An electrics box of 1.2 mm steel sheet is folded with its top largely open. Close that opening.

Datum: the box's middle plane and the outer face of its back wall.
- Side walls: outer faces 190 mm to either side. The roof lies on their edges.
- A folded strip of the box already covers the first 20 mm from the back face. The front edge of the box lies 216.5 mm from it, and a door seals there, so the roof must end flush.
- Leads come down from a winch above, all 41 mm ahead of the back face: two of 6.5 mm at 115 and 135 mm to the left, and one of 5 mm at 172 mm.
- Each lead is sealed by a membrane grommet for a 12 mm hole, with a flange of 16 mm.

IP65, outdoors. 100 a year.

Nothing here asks for a fold: the box has its own walls, and the roof only has to meet their edges. So it is a flat laser-cut sheet, 380 x 196.5 mm, welded to side walls and rear strip. I take S235 in 1.2 mm like the box, so that both edges melt evenly and the top ends up flush, also where the door's seal crosses it.

Each lead gets a 12 mm hole of its own. Two leads through one grommet would leave a gap between them, which no membrane closes. The two winch leads are 20 mm apart, so their grommets' flanges keep 4 mm between them, and the third hole keeps 12 mm from the side. The holes' centres lie 21 mm from the rear weld. Grommets go in after painting.

CAD program (build123d, mm):

```python
"""Box roof. The outer face of the box's back wall lies at y = 5, and the door toward -y; x = 0 is the box's middle plane, with +x to the left, and z = 0 the roof's underside."""

from build123d import *

SHELF_X = 217
BOX_POST_TUBE = (25, 25, 1.5)
BOX_Y = (-211.5, 5)
SHEET_T = 1.2
ROOF_LIP = 20
WINCH_POSTS = (115, 135)
WINCH_FEED_Y = -36
STOP_FEED_AT = (172, -36)
GROMMET = {12: (8, 16), 20: (15, 25)}  # by hole: bore, flange
NUT_HEAD = 2
BOX_X = SHELF_X - BOX_POST_TUBE[0]
WALL_X = BOX_X - NUT_HEAD
WINCH_FEED_AT = [(x, WINCH_FEED_Y) for x in WINCH_POSTS]

with BuildPart() as roof:
    with BuildSketch():
        with Locations((0, BOX_Y[0])):
            Rectangle(2 * WALL_X, BOX_Y[1] - BOX_Y[0] - ROOF_LIP, align=(Align.CENTER, Align.MIN))
        with Locations(*WINCH_FEED_AT, STOP_FEED_AT):  # a grommet for each lead
            Circle(min(GROMMET) / 2, mode=Mode.SUBTRACT)
    extrude(amount=SHEET_T)

result = roof.part
```
